Design the piston for a flat air cylinder, 6,000 a year. Lengths are from its pressure face.

- Bore: oval, 25.5 x 14 mm, with round sides. A separate wear ring, 5.8 mm wide and 1 mm thick, guides the piston.
- It pushes a steel fork 25 mm back: two tines, 2.5 to 6.5 mm either side of centre, 6 mm high about the bore's axis, joined by a floor 4.3 mm below it. A 2.5 mm pin 28.5 mm back, 0.9 mm below the axis, only drags the piston along. The piston must be free to centre itself.
- A U-cup seals the bore: 3 mm long, 1.85 mm deep.
- A brake tube, 5 mm across and 22 mm long, enters on the axis. A lip seal, 9 mm outside and 2.2 mm long, closes on it.
- A 7 mm wide steel band along the top of the bore dips 1 mm into it by the piston's back.
- 8 bar, tested at 12.

PA6 with 30% glass is moulded to shape, and only the grooves and the pin hole are machined.

The body clears the bore by at least 0.35 mm, so the wear ring touches first. A hollow 6.4 mm wide and 23 mm deep swallows the brake tube with 1 mm to spare. Two blind cores from the back keep the walls even.

Between tail and cores the back stays solid, and there the fork bears on 2.1 x 6 mm a side: 252 N / 25 mm² = 10 MPa at 8 bar. The tail, 4.5 x 6 mm, has a 3 mm hole for the 2.5 mm pin. That play lets the piston centre itself and keeps the thrust off the pin.

The U-cup's groove starts 4.5 mm from the face and the wear ring's at 10 mm. The lip seal has its own groove just inside the hollow's mouth. Behind the wear ring a ramp 7.8 mm wide falls by 2.4 mm, which leaves room for the dipping band.

The model, in FreeCAD:

```python
"""Piston."""

import FreeCAD as App
import Part
from FreeCAD import Vector
from math import radians, tan

CUSHION_L = 22
BORE_W, BORE_H, BORE_Z = 25.5, 14, 14.5  # oval of 315 mm2
ARCH_GAP = 7.8
PISTON_FACE, PISTON_L, PISTON_PLAY, DRAFT = 54, 25, 0.35, 0.5
TANG_W = 4.5
TANG_H = 6
TANG_L = 7
PIN_Y = 25.5
PIN_Z = 13.6
PIN_D = 2.5
PIN_FLOAT = 0.25
HOLLOW_D, CORE_X, CORE_W, CORE_H, CORE_L, RAMP_DROP = 6.4, 6.6, 4, 7, 20.8, 2.4
HOLLOW_L = CUSHION_L + 1  # the brake tube's mouth stays open with the piston on the cylinder's end cover
SEAL_AT, SEAL_GROOVE_W, SEAL_DEPTH = 4.5, 3.5, 2
RING_AT = 10
RING_GROOVE_W = 6
RING_DEPTH = 1.1
LIP_AT, LIP_GROOVE_W, LIP_GROOVE_D = 1.2, 2.4, 8.6


def oval(inset=0.0, z=0.0):
    """The bore's outline, smaller all round by the inset."""
    x, r = (BORE_W - BORE_H) / 2, BORE_H / 2 - inset
    return Part.Wire([
        Part.makeLine(Vector(-x, -r, z), Vector(x, -r, z)),
        Part.Arc(Vector(x, -r, z), Vector(x + r, 0, z), Vector(x, r, z)).toShape(),
        Part.makeLine(Vector(x, r, z), Vector(-x, r, z)),
        Part.Arc(Vector(-x, r, z), Vector(-x - r, 0, z), Vector(-x, -r, z)).toShape(),
    ])


def rounded_rectangle(centre, width, height, radius, inset=0.0):
    """A rectangle's outline with round corners, smaller all round by the inset."""
    x, y = width / 2 - radius, height / 2 - radius
    corners = [
        Part.makeCircle(radius - inset, centre + Vector(sx * x, sy * y, 0), Vector(0, 0, 1), angle, angle + 90)
        for sx, sy, angle in ((1, 1, 0), (-1, 1, 90), (-1, -1, 180), (1, -1, 270))
    ]
    edges = []
    for arc, following in zip(corners, corners[1:] + corners[:1]):
        edges += [arc, Part.makeLine(arc.Vertexes[-1].Point, following.Vertexes[0].Point)]
    return Part.Wire(edges)


def drafted_block(centre, width, height, radius, length):
    """A block with round corners and draft, up from its centre or down if the length is negative."""
    inset = abs(length) * tan(radians(DRAFT))
    return Part.makeLoft([
        rounded_rectangle(centre, width, height, radius),
        rounded_rectangle(centre + Vector(0, 0, length), width, height, radius, inset),
    ], True, True)


def rounded_end(solid, z, radius):
    """The solid with the edges of its end at height z rounded."""
    return solid.makeFillet(radius, [e for e in solid.Edges if abs(e.CenterOfMass.z - z) < 0.01])


def piston_blank():
    """The piston as moulded, face up. The fork bears on the solid back between tang and cores."""
    slope = tan(radians(DRAFT))
    body = Part.makeLoft([oval(PISTON_PLAY), oval(PISTON_PLAY + PISTON_L * slope, -PISTON_L)], True, True)
    tang = drafted_block(Vector(0, PIN_Z - BORE_Z, -PISTON_L), TANG_W, TANG_H, 0.6, -TANG_L)

    hollow = Part.makeCone(HOLLOW_D / 2, HOLLOW_D / 2 - HOLLOW_L * slope, HOLLOW_L, Vector(0, 0, 0), Vector(0, 0, -1))
    cuts = [rounded_end(hollow, -HOLLOW_L, 0.6)]
    for x in (-CORE_X, CORE_X):  # cores for even walls
        core = drafted_block(Vector(x, 0, -PISTON_L), CORE_W, CORE_H, 1.5, CORE_L)
        cuts.append(rounded_end(core, CORE_L - PISTON_L, 0.6))

    # room for the seal band as it dips
    x = -ARCH_GAP / 2
    top = Vector(x, BORE_H / 2, 1.5 - RING_AT - RING_GROOVE_W)
    ramp = Part.makePolygon([top, Vector(x, BORE_H / 2 - RAMP_DROP, -PISTON_L), Vector(x, BORE_H / 2, -PISTON_L), top])
    cuts.append(Part.Face(ramp).extrude(Vector(ARCH_GAP, 0, 0)))

    return body.fuse(tang).removeSplitter().cut(cuts)


piston = piston_blank()
for at, width, depth in ((SEAL_AT, SEAL_GROOVE_W, SEAL_DEPTH), (RING_AT, RING_GROOVE_W, RING_DEPTH)):
    ring = Part.Face(oval(0, -at)).cut(Part.Face(oval(depth, -at)))
    piston = piston.cut(ring.extrude(Vector(0, 0, -width)))
lip_groove = Part.makeCylinder(LIP_GROOVE_D / 2, LIP_GROOVE_W, Vector(0, 0, -LIP_AT - LIP_GROOVE_W))
pin_hole = Part.makeCylinder(
    PIN_D / 2 + PIN_FLOAT, TANG_W + 0.5, Vector(TANG_W / 2, PIN_Z - BORE_Z, PIN_Y - PISTON_FACE), Vector(-1, 0, 0)
)
piston = piston.cut([lip_groove, pin_hole])

result = piston.removeSplitter()
Part.show(result)
```
